Design the link between shoulder and elbow of a 60 kg robot. The axes are parallel and 900 mm apart. The link stands to the right of the robot's middle plane; sideways sizes count from there.

Shoulder reducer: output disc 245 mm, face at 122 mm, eighteen M12 threads on a 200 mm circle. Elbow reducer: 160 mm, face at 157 mm, twelve M10 on 124 mm. Beside them turn a drum of 176 mm radius, out to 112 mm, and a barrel of 120 mm radius, out to 149 mm.

Rubber stops, each on one M6 screw, stand 222 mm from the shoulder axis, ±17° off the line between the axes, and 160 mm from the elbow axis, ±25° off it. Along their swing they measure 62 and 46 mm. A lug on the drum and one on the barrel strike them, and sweep out to 254 and 183 mm from the axes; only the front stop at the shoulder meets the neck that carries the drum instead. Two cable bundles, 15 and 12 mm, enter at the shoulder and leave outside, 700 mm up.

Peak moments are 7,800 Nm at the shoulder and 3,060 Nm at the elbow. Flex shows at the tool. 1,500 a year, cheaply.

Stiffness matters more than strength here, and so does price, so the arm is a hollow box of ductile iron with 10 mm walls. It tapers from 336 mm wide at the shoulder to about 190 × 155 mm near 720 mm. Even if that slimmest section took the whole 7,800 Nm, its modulus of about 270,000 mm³ would keep it near 30 MPa.

At 1,500 a year it is sand-cast round cores. The hub openings, the cable outlet and two windows hold the cores and let the sand out, and the cables run inside. After stress relief both hubs are milled in one set-up, so the axes stay parallel.

Each hub has a 20 mm floor and a pilot for its reducer. Openings of 226 and 148 mm on the outside let the screws and their key in. Beside the hubs the casting is cut back for the drum, the barrel and their lugs, except for wedges that back the stops.

The model, in CadQuery:

```python
"""Lower arm."""

import math
import cadquery as cq

ARM_LENGTH = 900
STOCK = 3
LEAD_IN = 0.8
WIDE_SLIP = 0.06
PLUG_STOCK = 1.5
MARK_D, MARK_DEPTH = 6, 6  # each axis has a notch and a notch or hole that a gauge pin lines up at zero
PITCH = {4: 0.7, 5: 0.8, 6: 1}
DRILL_POINT = 140
CLEAR = {10: 11, 12: 13.5}


class Bolts:
    def __init__(self, size, count, circle, start=0):
        self.size, self.count, self.circle, self.start = size, count, circle, start


class Reducer:
    def __init__(self, output_d, output_bolts):
        self.output_d, self.output_bolts = output_d, output_bolts


class Hub:
    def __init__(self, z, face, seat, inside, cover_y, opening, cover_d, cover_bolts, relief):
        self.z, self.face, self.seat, self.inside = z, face, seat, inside
        self.cover_y, self.opening, self.cover_d, self.cover_bolts = cover_y, opening, cover_d, cover_bolts
        self.relief = relief


class Damper:
    def __init__(self, radius, angle, length):
        self.radius, self.angle, self.length = radius, angle, length


class Cap:
    def __init__(self, at, normal, length, width, corner):
        self.at, self.normal, self.length, self.width, self.corner = at, normal, length, width, corner


REDUCER_2 = Reducer(245, Bolts(12, 18, 200, 0))
REDUCER_3 = Reducer(160, Bolts(10, 12, 124, 15))


def polar(radius, angle, about=(0, 0)):
    return about[0] + radius * math.cos(math.radians(angle)), about[1] + radius * math.sin(math.radians(angle))


DRUM_R = 174
MARK_2_R = 188
ARM_ROWS = [(-160, 168, 80, 198, 4.5, 136), (20, 168, 80, 204, 4.5, 136), (130, 158, 82, 230, 3.8, 146), (270, 134, 86, 266, 3, 168), (440, 109, 102, 282, 3, 194),
            (590, 96, 117, 284, 3, 205), (720, 95, 119, 274, 3.2, 200), (815, 101, 122, 254, 3.8, 188), (888, 108, 124, 238, 4.2, 178), (1008, 108, 124, 234, 4.2, 178)]
ARM_WALL, ARM_REST_Y, ARM_ACCESSORY = 10, -89, [(s * 16, 292) for s in (1, -1)]
SHOULDER_HUB = Hub(0, -116, -122, -142, -208, 226, 262, Bolts(5, 6, 244), 258)
ELBOW_HUB = Hub(ARM_LENGTH, -152, -157, -177, -238, 148, 182, Bolts(5, 6, 166), 202)
SHOULDER_DAMPER, ELBOW_DAMPER = Damper(222, 17, 62), Damper(160, 25, 46)
HUB_DISH = 84
ARM_EARTH_AT = (-62, SHOULDER_HUB.inside, -36)
OUTLET_AT, OUTLET_LEAN, OUTLET, OUTLET_BORE, OUTLET_SCREW = (0, -300, 700), 32, (112, 44), (70, 26), 46
FRONT_CAP, SIDE_CAP = Cap((129, -182, 318), (1, 0, 0.16), 62, 58, 8), Cap((10, -103, 474), (0, 1, 0.11), 84, 44, 21)
BARREL_R = 120
WAYS = {"+Y": (0, 1, 0), "-Y": (0, -1, 0)}


def facing(up, at=(0, 0, 0)):
    """The plane through a point that looks along a named axis or a vector."""
    normal = cq.Vector(WAYS.get(up, up)).normalized()
    across = cq.Vector(0, 1, 0) if abs(normal.x) > 0.9 else cq.Vector(1, 0, 0)
    return cq.Plane(at, across - normal * across.dot(normal), normal)


def circle_of(bolts):
    return [polar(bolts.circle / 2, bolts.start + 360 * k / bolts.count) for k in range(bolts.count)]


def spread(up, at, points):
    """Points of a face, in the piece's coordinates."""
    return [facing(up, at).toWorldCoords(p).toTuple() for p in points]


def oblong(length, width, radius=0, at=(0, 0)):
    return [(at[0] + u * length / 2, at[1] + v * width / 2, radius) for u, v in ((-1, -1), (1, -1), (1, 1), (-1, 1))]


def outline(points, plane):
    """The sketch of an outline with rounded corners."""
    spots = [cq.Vector(*p[:2]) for p in points]
    sketch = cq.Workplane(plane)
    for k, spot in enumerate(spots):
        radius = (*points[k], 0)[2]
        back = (spots[k - 1] - spot).normalized()
        on = (spots[(k + 1) % len(spots)] - spot).normalized()
        half = back.getAngle(on) / 2
        reach = radius / math.tan(half)
        start, end = spot + back * reach, spot + on * reach
        sketch = sketch.lineTo(start.x, start.y) if k else sketch.moveTo(start.x, start.y)
        if radius:
            crown = spot + (back + on).normalized() * (radius / math.sin(half) - radius)
            sketch = sketch.threePointArc((crown.x, crown.y), (end.x, end.y))
    return sketch.close()


def prism(shape, start, end):
    """Extrudes an outline (x, z) along Y."""
    return outline(shape, facing("-Y", (0, start, 0))).extrude(start - end)


def turned(section, plane):
    """Revolves a section about the normal of a plane."""
    return outline(section, cq.Plane(plane.origin, plane.xDir, plane.yDir * -1)).revolve(360, (0, 0, 0), (0, 1, 0))


def rounds(points, d, start, end):
    """Round bosses or plain holes along Y."""
    return cq.Workplane("XZ", origin=(0, start, 0)).pushPoints(points).circle(d / 2).extrude(start - end)


def evenly(rows, count):
    """Rows at even steps, on curves that pass through the given ones and never overshoot them."""
    steps = [math.hypot(b[0] - a[0], max(abs(v - u) for u, v in zip(a[1:], b[1:]))) for a, b in zip(rows, rows[1:])]
    rates = [[(v - u) / h for u, v in zip(a, b)] for a, b, h in zip(rows, rows[1:], steps)]
    slopes = [rates[0], *([2 * p * q / (p + q) if p * q > 0 else 0 for p, q in zip(a, b)] for a, b in zip(rates, rates[1:])), rates[-1]]
    out = []
    for i in range(count):
        s, k = i * sum(steps) / (count - 1), 0
        while k < len(steps) - 1 and s > steps[k]:
            s, k = s - steps[k], k + 1
        t, h = s / steps[k], steps[k]
        out.append([(1 + 2 * t) * (1 - t) ** 2 * a + t * (1 - t) ** 2 * h * p + t * t * (3 - 2 * t) * b + t * t * (t - 1) * h * q
                    for a, b, p, q in zip(rows[k], rows[k + 1], slopes[k], slopes[k + 1])])
    return out


def full_section(x, y0, y1, z0, z1, fullness, mid):
    """A section across X, widest at height mid; fullness 2 is an ellipse and 6 nearly square."""
    y, half, edges = (y0 + y1) / 2, (y1 - y0) / 2, []
    turns = [k * math.pi / 200 for k in range(201)]
    for high in (z1 - mid, z0 - mid):
        fine = [(x, y + half * math.copysign(abs(math.cos(t)) ** (2 / fullness), math.cos(t)), mid + high * round(math.sin(t), 9) ** (2 / fullness)) for t in turns]
        run = [0]
        for a, b in zip(fine, fine[1:]):
            run.append(run[-1] + math.dist(a, b))
        fine = [cq.Vector(*p) for p in fine]
        between, i = [], 0
        for k in range(1, 12):
            s = run[-1] * k / 12
            while run[i + 1] <= s:
                i += 1
            between.append(fine[i] + (fine[i + 1] - fine[i]) * ((s - run[i]) / (run[i + 1] - run[i])))
        ways = [cq.Vector(0, 0, math.copysign(run[-1] / 12, way * high)) for way in (1, -1)]
        edges.append(cq.Edge.makeSpline([fine[0], *between, fine[-1]], tangents=ways, parameters=list(range(13)), scale=False))
    return cq.Wire.assembleEdges(edges)


def barrel_end(row, depth):
    """Rows that close a link's end as a barrel about z."""
    x, y0, y1, z0, z1, fullness, mid = row
    return [(x + depth * (1 - math.sqrt(1 - f * f)), y0 * f, y1 * f, z0, z1, fullness, mid) for f in (0.12, 0.2, 0.3, 0.4, 0.5, 0.6, 0.7, 0.8, 0.87, 0.93, 0.97, 0.99, 1)]


def sculpted(rows, plane, count):
    """A smooth body lofted through rows (x, y0, y1, z0, z1, fullness, widest line)."""
    place = cq.Location(plane)
    return cq.Workplane(obj=cq.Solid.makeLoft([full_section(*row).moved(place) for row in evenly(rows, count)]))


def point_of(d):
    return d / 2 / math.tan(math.radians(DRILL_POINT / 2))


def cutters(section, up, places):
    """A turned cutter at each of the places."""
    cutter = cq.Workplane("XZ").polyline(section).close().revolve(360, (0, 0, 0), (0, 1, 0)).val()
    return cq.Compound.makeCompound([cutter.moved(cq.Location(facing(up, at))) for at in places])


def seat(up, places, d, height, lead=0, island=0):
    r = d / 2
    mouth = [(r, height - lead)] if lead else []
    return cutters([(island / 2, 0), (r, 0), *mouth, (r + lead, height), (island / 2, height)], up, places)


def drilled(up, places, d, depth):
    return cutters([(0, 1), (d / 2, 1), (d / 2, -depth), (0, -depth - point_of(d))], up, places)


def tapped(up, places, d, depth):
    pitch = PITCH[d]
    drill, deep = round(d - pitch + 0.01, 1), depth + 2.5 * pitch
    return cutters([(0, 1), (d / 2, 1), (d / 2, -depth), (drill / 2, -depth), (drill / 2, -deep), (0, -deep - point_of(drill))], up, places)


def zero_mark(x, y, z):
    return seat("+Y", [(x, y - MARK_DEPTH, z)], MARK_D, MARK_DEPTH)


def swung(points, angle, about=(0, 0)):
    """An outline (x, z) turned about a crosswise axis, forward from upright."""
    c, s = math.cos(math.radians(angle)), math.sin(math.radians(angle))
    return [(about[0] + p[0] * c + p[1] * s, about[1] - p[0] * s + p[1] * c, *p[2:]) for p in points]


def cap_hole(cap):
    return outline(oblong(cap.width - 14, cap.length - 14, max(cap.corner - 7, 4)), facing(cap.normal, cap.at))


def cap_seat(cap):
    return outline(oblong(cap.width + 4, cap.length + 4, cap.corner + 2), facing(cap.normal, cap.at))


OUTLET_WAY = (0, -math.sin(math.radians(OUTLET_LEAN)), math.cos(math.radians(OUTLET_LEAN)))
OUTLET_FACE = facing(OUTLET_WAY, OUTLET_AT)


def arm_body(wall):
    rows = [(s, wall - half, half - wall, inner + wall, outer - wall, n, mid) for s, half, inner, outer, n, mid in ARM_ROWS]
    foot, head = (rows[0][0] + wall, *rows[0][1:]), (rows[-1][0] - wall, *rows[-1][1:])
    return sculpted([*barrel_end(foot, foot[2]), *rows[1:-1], *barrel_end(head, -head[2])[::-1]], cq.Plane((0, 0, 0), (0, 0, 1), (0, -1, 0)), 48)


def damper_places(hub, damper):
    """The two dampers of a joint stand on the hub's inner face, on the side toward the middle of the arm."""
    middle = 180 if hub.z else 0
    spots = [polar(damper.radius, 90 - middle - s * damper.angle, (0, hub.z)) for s in (1, -1)]
    return [(x, hub.face, z) for x, z in spots]


def hub_relief(hub, damper, clear_r, wall):
    """What is left open beside a hub for the next link: all but the wedge that backs the dampers."""
    back = [(-damper.length / 2 - wall, clear_r + wall), (-damper.length / 2 - wall, hub.relief + 40)]
    side = swung(back, damper.angle)
    wedge = [(*side[0], 4), side[1], (-side[1][0], side[1][1]), (-side[0][0], side[0][1], 4)]
    relief = turned([(0, hub.face - wall), (hub.relief + wall + 3, hub.face - wall, 3), (hub.relief + wall + 9, -60), (0, -60)], facing("+Y", (0, 0, hub.z)))
    return relief.cut(prism(swung(wedge, 180 if hub.z else 0, (0, hub.z)), -200, 0))


def lower_arm_casting():
    joints = [(SHOULDER_HUB, SHOULDER_DAMPER, DRUM_R + 22, REDUCER_2), (ELBOW_HUB, ELBOW_DAMPER, BARREL_R + 6, REDUCER_3)]

    room = (
        arm_body(ARM_WALL)
        .cut(prism(oblong(400, ARM_LENGTH), ARM_REST_Y - ARM_WALL, 0))
        .cut(rounds(ARM_ACCESSORY, 14, ARM_REST_Y - ARM_WALL - 6, 0))
    )
    for hub, damper, clear_r, reducer in joints:
        centre = [(0, hub.z)]
        room = (
            room.cut(hub_relief(hub, damper, clear_r, ARM_WALL + 2))
            .cut(rounds(centre, reducer.output_d + 16, hub.inside - STOCK, 0))
            .cut(rounds(centre, hub.cover_d + 36, -300, hub.cover_y + 20))
            .union(rounds(centre, hub.opening, -300, hub.inside - 10))
        )
    outlet_mouth = facing(OUTLET_WAY, OUTLET_FACE.toWorldCoords((0, 0, 1)))
    room = room.union(outline(oblong(*OUTLET_BORE, 12), outlet_mouth).extrude(-130))
    for cap in (FRONT_CAP, SIDE_CAP):
        room = room.union(cap_hole(cap).extrude(26, both=True))

    casting = arm_body(0).cut(prism(oblong(400, ARM_LENGTH), ARM_REST_Y, 0))  # flat between the dampers that rests on the machine table
    for hub, damper, clear_r, _ in joints:
        inner, outer = facing("+Y", (0, 0, hub.z)), facing("-Y", (0, 0, hub.z))
        rim = -hub.cover_y + STOCK
        casting = (
            casting.cut(hub_relief(hub, damper, clear_r, 0))
            .cut(turned([(0, hub.seat - 5), (HUB_DISH / 2 - 2, hub.seat - 5, 3), (HUB_DISH / 2, hub.face), (0, hub.face)], inner))
            .union(turned([(0, rim - 36), (hub.cover_d / 2 + 9, rim - 36), (hub.cover_d / 2 + 5, rim, 4), (0, rim)], outer))
            .cut(turned([(0, rim), (hub.cover_d / 2 + 1, rim), (hub.cover_d / 2 + 20, rim + 50), (0, rim + 50)], outer))
        )
    casting = casting.union(outline(oblong(*OUTLET, 18), OUTLET_FACE).extrude(-115))
    for cap in (FRONT_CAP, SIDE_CAP):
        casting = casting.union(cap_seat(cap).extrude(-12))
    return casting.cut(room)


def hub_cuts(hub, damper, reducer):
    bolts = reducer.output_bolts
    return [
        # pilot
        seat("+Y", [(0, hub.seat, hub.z)], reducer.output_d + WIDE_SLIP, hub.face - hub.seat, lead=LEAD_IN),
        # dampers
        tapped("+Y", damper_places(hub, damper), 6, 15),
        # cover face
        seat("-Y", [(0, hub.cover_y, hub.z)], hub.cover_d + 1, STOCK),
        # face under the screws
        seat("-Y", [(0, hub.inside, hub.z)], bolts.circle + 22, STOCK, island=bolts.circle - 22),
        # cover
        tapped("-Y", spread("-Y", (0, hub.cover_y, hub.z), circle_of(hub.cover_bolts)), 5, 12),
        # screws
        drilled("+Y", spread("+Y", (0, hub.seat, hub.z), circle_of(bolts)), CLEAR[bolts.size], hub.seat - hub.inside + STOCK + 1),
    ]


ARM_ACCESSORY_AT = [(x, ARM_REST_Y - PLUG_STOCK, z) for x, z in ARM_ACCESSORY]
LOWER_ARM_CUTS = [
    *hub_cuts(SHOULDER_HUB, SHOULDER_DAMPER, REDUCER_2),
    *hub_cuts(ELBOW_HUB, ELBOW_DAMPER, REDUCER_3),
    # outlet plate
    tapped(OUTLET_WAY, spread(OUTLET_WAY, OUTLET_AT, [(-OUTLET_SCREW, 0), (OUTLET_SCREW, 0)]), 5, 12),
    # earth face and screw
    seat("-Y", [ARM_EARTH_AT], 56, STOCK),
    tapped("-Y", [ARM_EARTH_AT], 4, 10),
    # accessory faces and holes
    seat("+Y", ARM_ACCESSORY_AT, 22, PLUG_STOCK),
    tapped("+Y", ARM_ACCESSORY_AT, 6, 8),
    # zero marks of axes 2 and 3
    zero_mark(0, SHOULDER_HUB.face, MARK_2_R),
    zero_mark(0, ELBOW_HUB.face, ARM_LENGTH - BARREL_R),
]


def make_lower_arm():
    arm = lower_arm_casting()
    for cut in LOWER_ARM_CUTS:
        arm = arm.cut(cut)
    return arm


result = make_lower_arm()
```
